We need the rear wall of a small vacuum oven's chamber, 500 a year.

- It closes a welded stainless tube: 203 mm square inside, 5 mm walls, outside corners of 10 mm radius. The joint must be gas-tight.
- Two port stubs pass through it and are welded in. Their spigots are 10 mm in diameter with 14 mm shoulders outside. Seen from the front, they sit 70 mm right and 79 mm below the middle, and 20 mm right and 49 mm below.
- Outside, two M4 studs for the insulation are welded on 65 mm either side of the middle and 30 mm above it.
- Full vacuum, 0.1013 MPa, acts on it at up to 150 °C. Keep a factor of 1.5 against yield.
- Air, nitrogen and water vapour touch the inside, which gets no coating.

A square plate held at its edges is stressed most at the middle of each side. At 5 mm thick that is 0.308 × 0.1013 × 203² / 5² = 51 MPa. Stainless 304 yields at about 140 MPa at 150 °C, so the factor is 2.7. A 3 mm plate would reach 143 MPa and yield. A 4 mm plate would hold at 80 MPa, but the tube is 5 mm, and equal thicknesses heat evenly under the torch and come from the same sheet.

The plate is 213 mm square with 10 mm corners. It covers the tube's end and finishes flush with its outside, so the weld runs round an open outer edge in one pass.

The port holes are 10.2 mm, which lets the spigots drop in with 0.1 mm all round for welding. Everything is flat, so laser cutting finishes the form. The plate is pickled and then passivated with the welded chamber, as heat tint would otherwise rust in water vapour, and passivating alone does not remove it.

CAD program (CadQuery, mm):

```python
"""Chamber back."""

import cadquery as cq

ROOM = 203
WALL = 5
ROOM_R = 5
SHELL = ROOM + 2 * WALL
STUBS = [(70, -79), (20, -49)]  # vacuum and release, from the chamber's middle
STUB_SPIGOT = 10

result = (
    cq.Workplane("XY")
    .rect(SHELL, SHELL)
    .extrude(WALL)
    .edges("|Z")
    .fillet(ROOM_R + WALL)
    .pushPoints(STUBS)
    .circle((STUB_SPIGOT + 0.2) / 2)
    .cutThruAll()
)
```
